If the ball lock of a robot tool changer breaks, two lugs on the tool half, each caught by a 12 mm sprung bolt, must carry the 800 kg tool at 2 g: 800 × 9.81 = 7.85 kN on each, square to the coupling face. Each sits in a pocket at the end of the aluminium tool plate, 70.4 mm wide, 43.2 mm inward and 20.2 mm deep with 10.2 mm corners, and rises through a 27 × 13 mm window with 4.5 mm corners in the robot half, centred on the pocket's width and 14 mm in from the end, to a bolt that crosses 30 mm above the face, square to the end. Docking may be 1.5 mm off until pins centre it, the bolt must stay unloaded while the tool sinks 0.3 mm, only the plates' faces may touch, and an inductive sensor 19.5 mm wide, centred 33 mm sideways from the window, must detect each of 600 lugs a year.

The lug has to hold 7.85 kN, leave the bolt idle in normal use and show the sensor some steel. I mill it in one piece from 42CrMo4 bought tempered to 30 HRC, then tumble and nickel plate it.

The tongue is 24 × 10 mm, with its edges rounded to 3 mm up the sides and over the top, which leaves 1.5 mm all round in the window for the docking error. With 1 mm chamfers it would leave only 0.9 mm at the window's corners, 0.6 mm too little, and a tool 1.5 mm off could strike them. Its 13.5 mm eye gives the bolt 0.75 mm each way, more than the 0.3 mm sink. About 97 mm² of steel remains beside the eye, so it sees 7,850 / 97 = 81 MPa. A 2 mm radius eases the tongue's root.

The foot is 70 × 43 × 20 mm. Its top lies 0.2 mm under the coupling face, so only the plates meet, and it covers about 60% of the sensor's width. Three M10 screws stand around the tongue, so the pull does not tip the foot. Their 11 mm holes would let the lug shift 0.5 mm, most of the bolt's play, so two 8 mm dowels place it.

CAD program (FreeCAD, mm):

```python
"""Safety lug.

The origin is the middle of the tongue on the foot's top, 0.2 mm under the coupling face.
x runs inward from the plate's end, which lies at x = -14; z points to the robot half.
"""

import FreeCAD as App
import Part
from FreeCAD import Vector

CLEAR = {4: 4.5, 5: 5.5, 6: 6.6, 8: 8.6, 10: 11}
SINK = {5: 10, 6: 11, 8: 13.6, 10: 17.5}
SUNK = 0.5  # heads lie this far under their face
EDGE = 0.5
SIZE = 335
END = SIZE / 2
LUG_X = -153.5
BOLT_Z = 30
TONGUE_T, TONGUE_W, TONGUE_H, TONGUE_ROUND, TONGUE_EDGE, TONGUE_ROOT, TONGUE_HOLE = 10, 24, 45, 5, 3, 2, 13.5
FOOT_L = 43
FOOT_W = 70
FOOT_H = 20
FOOT_ROUND = 10
FOOT_SUNK = 0.2
FOOT_FRONT = -END - LUG_X
EYE_Z = BOLT_Z + FOOT_SUNK
LUG_SCREWS = [(-2.5, -23), (17, 0), (-2.5, 23)]
LUG_M = 10
LUG_DOWELS = [(17, -22), (17, 22)]
DOWEL_HOLE = 8.05


def bore(x, y, d, depth):
    return Part.makeCylinder(d / 2, depth, Vector(x, y, -depth))


def sink(x, y, m, depth):
    """Clearance hole and counterbore for a cap screw."""
    return bore(x, y, CLEAR[m], depth).fuse(bore(x, y, SINK[m], m + SUNK))


def rims(piece, *places):
    """The circular edges at (diameter, z)."""
    return [e for e in piece.Edges if isinstance(e.Curve, Part.Circle)
            and any(abs(2 * e.Curve.Radius - d) < 0.01 and abs(e.Curve.Center.z - z) < 0.01 for d, z in places)]


tongue = Part.makeBox(TONGUE_T, TONGUE_W, TONGUE_H, Vector(-TONGUE_T / 2, -TONGUE_W / 2, 0))
tongue = tongue.makeFillet(TONGUE_ROUND, [e for e in tongue.Edges
                                          if abs(e.CenterOfMass.x) < 0.01 and e.CenterOfMass.z > TONGUE_H - 0.01])
# rounded to stay 1.5 clear of the window's 4.5 corners
tongue = tongue.makeFillet(TONGUE_EDGE, [e for e in tongue.Edges
                                         if abs(e.CenterOfMass.x) > TONGUE_T / 2 - 0.01 and e.CenterOfMass.z > 1])

foot = Part.makeBox(FOOT_L, FOOT_W, FOOT_H, Vector(FOOT_FRONT, -FOOT_W / 2, -FOOT_H))
foot = foot.makeFillet(FOOT_ROUND, [e for e in foot.Edges
                                    if e.CenterOfMass.x > FOOT_FRONT + FOOT_L - 0.01
                                    and abs(e.CenterOfMass.y) > FOOT_W / 2 - 0.01])

lug = foot.fuse(tongue).removeSplitter()
lug = lug.makeFillet(TONGUE_ROOT, [e for e in lug.Edges
                                   if abs(e.CenterOfMass.z) < 0.01
                                   and abs(e.CenterOfMass.x) < TONGUE_T / 2 + 0.01
                                   and abs(e.CenterOfMass.y) < TONGUE_W / 2 + 0.01])

lug = lug.cut(Part.makeCylinder(TONGUE_HOLE / 2, TONGUE_T + 2, Vector(-TONGUE_T / 2 - 1, 0, EYE_Z), Vector(1, 0, 0)))
lug = lug.makeChamfer(EDGE, rims(lug, (TONGUE_HOLE, EYE_Z)))

for x, y in LUG_SCREWS:
    lug = lug.cut(sink(x, y, LUG_M, FOOT_H))
for x, y in LUG_DOWELS:
    lug = lug.cut(bore(x, y, DOWEL_HOLE, FOOT_H))

result = lug
Part.show(result)
```
